Six 18650 cells lie side by side in a powered shoe, and one of these parts holds them at each end. Origin: centre of the part's outer face; x points to the mounting side, and depth runs toward the cells.

- Cells 18.4 mm across, at x = −18.9, 0 and 18.9 and y = ±9.45. Insulating sleeves leave the last 7 mm bare, and bare cans must not touch.
- Welded strips, 0.3 mm thick, lie on the poles. Terminals need a 12 mm opening at a pole. Sense leads are soldered at (±9.45, ±15.7) and (−25.15, 0).
- Mounting: M3 screws along x at y = ±13, 4 mm beyond the outer face, against a seat at x = 32.7.
- Room: y within ±21, x down to −30.
- The pack weighs 270 g and takes walking shocks; a cell may overheat.
- 12,000 a year, one design for both ends.

Cells that may overheat call for a flame-retardant plastic. PC-ABS V0 is also tough enough for the shocks, and it moulds with 1.2 mm walls.

The carrier is a shallow tray, 7 mm deep, which covers just the bare ends of the cans. Full rings round each cell don't fit, as only 0.5 mm lies between neighbours. Instead two posts, 6.5 mm square, stand in the gaps between four cells and keep them apart. They are cored by 4 mm holes, so they don't sink.

The floor has a 12 mm window over every pole and 4.5 mm windows over all five solder points. With every window present, the same moulding serves both ends.

Two tabs, 2 mm thick, reach past the outer face to the seat at x = 32.7. Their screw slots are 3.1 mm wide at the screw and open at the end, which takes up a shorter pack and needs no slide in the mould. The slots' closed ends lie 1.9 mm beyond the outer face and the screws' edges at 2.5 mm, so a longer pack has 0.6 mm at each end. Closed ends at 2.4 mm would leave it only 0.1 mm, too little for the spread of cells, strips and mouldings. The tabs' roots are rounded against cracking.

The part in build123d (millimetres):

```python
"""Cell carrier. An end cap for six cells, which enter along -Z; x is across the shoe, and the tabs lie toward +x."""

from build123d import *

DECK_SEAT = 64
BAY_Z = (17.5, DECK_SEAT)
BAY_MID = sum(BAY_Z) / 2
CELL_D = 18.4
CELL_PITCH = 18.9
SPACER_W = 6.5
PACK = (81, -25.5, BAY_MID)
CARRIER_FLOOR, CARRIER_DEPTH, TAB_REACH, TAB_SPREAD, TAB_T = 1.2, 7, 4, 13, 2
PACK_HIGH = CELL_PITCH + 1.1
BOARD_T = 1.6
DRIVE_BOARD_Y = 8.8
CELLS = [(i * CELL_PITCH, j * CELL_PITCH) for i, j in ((1, -0.5), (0, -0.5), (-1, -0.5), (-1, 0.5), (0, 0.5), (1, 0.5))]  # in series order


def side(y):
    """The plane at y whose x and y run along the part's x and z; its normal is -y."""
    return Plane.XZ.offset(-y)


def polygon(corners):
    """A polygon of (x, y) or (x, y, corner radius)."""
    clockwise = sum(a[0] * b[1] - b[0] * a[1] for a, b in zip(corners, [*corners[1:], corners[0]])) < 0
    with BuildSketch() as sketch:
        Polygon(*[c[:2] for c in corners][::-1 if clockwise else 1], align=None)
        for c in corners:
            if len(c) > 2:
                fillet(sketch.vertices().sort_by_distance((*c[:2], 0))[0], c[2])
    return sketch.sketch


def panel(xs, ys, radius):
    with BuildSketch() as sketch:
        with Locations((sum(xs) / 2, sum(ys) / 2)):
            RectangleRounded(abs(xs[1] - xs[0]), abs(ys[1] - ys[0]), radius)
    return sketch.sketch


def drafted(outline, start, end, angle, axis="Y"):
    """The outline, true at start, drawn along Y or Z to end and narrowing by the draft angle."""
    plane, way = (side(start), Vector(0, end - start, 0)) if axis == "Y" else (Plane.XY.offset(start), Vector(0, 0, end - start))
    with BuildPart() as prism:
        extrude(plane * outline, way.length, dir=way)
        if angle:
            draft(prism.faces().filter_by(plane, reverse=True), Plane(plane.origin, z_dir=way), angle)
    return prism.part


def sharp_edges(body):
    """The edges of a body that are not blended, each with the normals of its two faces."""
    normals = {}
    for face in body.faces():
        for edge in face.edges():
            normals.setdefault(edge, []).append(face.normal_at(edge @ 0.5))
    return {edge: pair for edge, pair in normals.items() if pair[0].get_angle(pair[-1]) > 15}


def inside_corners(body):
    """The edges at which two faces meet in a notch."""
    return ShapeList(edge for edge, (a, b) in sharp_edges(body).items() if body.is_inside(edge @ 0.5 + (a - b) * 0.02))


def round_ended(body, axis, radius):
    """The body with its far end along the axis rounded, so that it leaves a pocket without a sharp corner."""
    with BuildPart() as core:
        add(body)
        fillet(core.faces().sort_by(axis)[-1].edges(), radius)
    return core.part


def turned(steps):
    """A round body about Z through (diameter, z) steps."""
    with BuildPart() as body:
        with BuildSketch(Plane.XZ):
            Polygon((0, steps[0][1]), *[(d / 2, z) for d, z in steps if d], (0, steps[-1][1]), align=None)
        revolve(axis=Axis.Z)
    return body.part


def along_z(centre, *steps):
    return turned(steps).moved(Pos(*centre))


CARRIER_PARTING = CARRIER_FLOOR + 0.6
TAB_WINDOW = 4.3  # from the carrier's outside to the window over a solder tab

wide, high, height = PACK_HIGH + CELL_PITCH / 2, PACK_HIGH, CARRIER_FLOOR + CARRIER_DEPTH
tab = DRIVE_BOARD_Y - BOARD_T - PACK[1]
with BuildPart() as carrier:
    add([drafted(panel((-wide, wide), (-high, high), CELL_PITCH / 2 + 1.2), CARRIER_PARTING, end, 0.6, "Z") for end in (0, height)])
    for s in (1, -1):
        ys = (s * (TAB_SPREAD - 4), s * (TAB_SPREAD + 4))
        add(drafted(panel((wide - 6, tab - 0.7), (ys[0] + 0.5 * s, ys[1] - 0.5 * s), 0.4), CARRIER_PARTING, 0, 1, "Z"))
        add(drafted(panel((tab - TAB_T, tab), ys, 0.5), CARRIER_PARTING, -TAB_REACH - 3, 0.5, "Z"))
        # The slot's closed end clears the M3 screw by 0.6, for a longer pack
        notch = polygon([(s * TAB_SPREAD - 1.5, 2.1 - TAB_REACH, 1.2), (s * TAB_SPREAD + 1.5, 2.1 - TAB_REACH, 1.2), (s * TAB_SPREAD + 1.7, -TAB_REACH - 4), (s * TAB_SPREAD - 1.7, -TAB_REACH - 4)])
        extrude(Plane.YZ.offset(tab) * notch, TAB_T + 1, both=True, mode=Mode.SUBTRACT)
    fillet(inside_corners(carrier.part).filter_by(Axis.Y).filter_by_position(Axis.Z, -0.1, 0.1), CARRIER_FLOOR / 2)  # the roots of the tabs
    nest = CELL_D / 2 + 0.15
    room = drafted(panel((-CELL_PITCH - nest, CELL_PITCH + nest), (-CELL_PITCH / 2 - nest, CELL_PITCH / 2 + nest), nest), height, CARRIER_FLOOR, 0.6, "Z")
    add(round_ended(room, -Axis.Z, CARRIER_FLOOR / 2), mode=Mode.SUBTRACT)
    # Posts hold the cells apart
    for x in (-CELL_PITCH / 2, CELL_PITCH / 2):
        add(drafted(panel((x - SPACER_W / 2, x + SPACER_W / 2), (-SPACER_W / 2, SPACER_W / 2), 1.3), CARRIER_FLOOR, height, 0.5, "Z"))
        add(along_z((x, 0), (4, height), (3.8, CARRIER_FLOOR)), mode=Mode.SUBTRACT)
    # Windows over the poles, and over the links' solder tabs, which lie between the cells
    add([along_z(at, (12, CARRIER_FLOOR), (11.9, 0)) for at in CELLS], mode=Mode.SUBTRACT)
    tabs = [(a * CELL_PITCH / 2, b * (high - TAB_WINDOW)) for a in (1, -1) for b in (1, -1)] + [(TAB_WINDOW - wide, 0)]
    add([along_z(at, (4.5, CARRIER_FLOOR), (4.4, 0)) for at in tabs], mode=Mode.SUBTRACT)

result = carrier.part
```
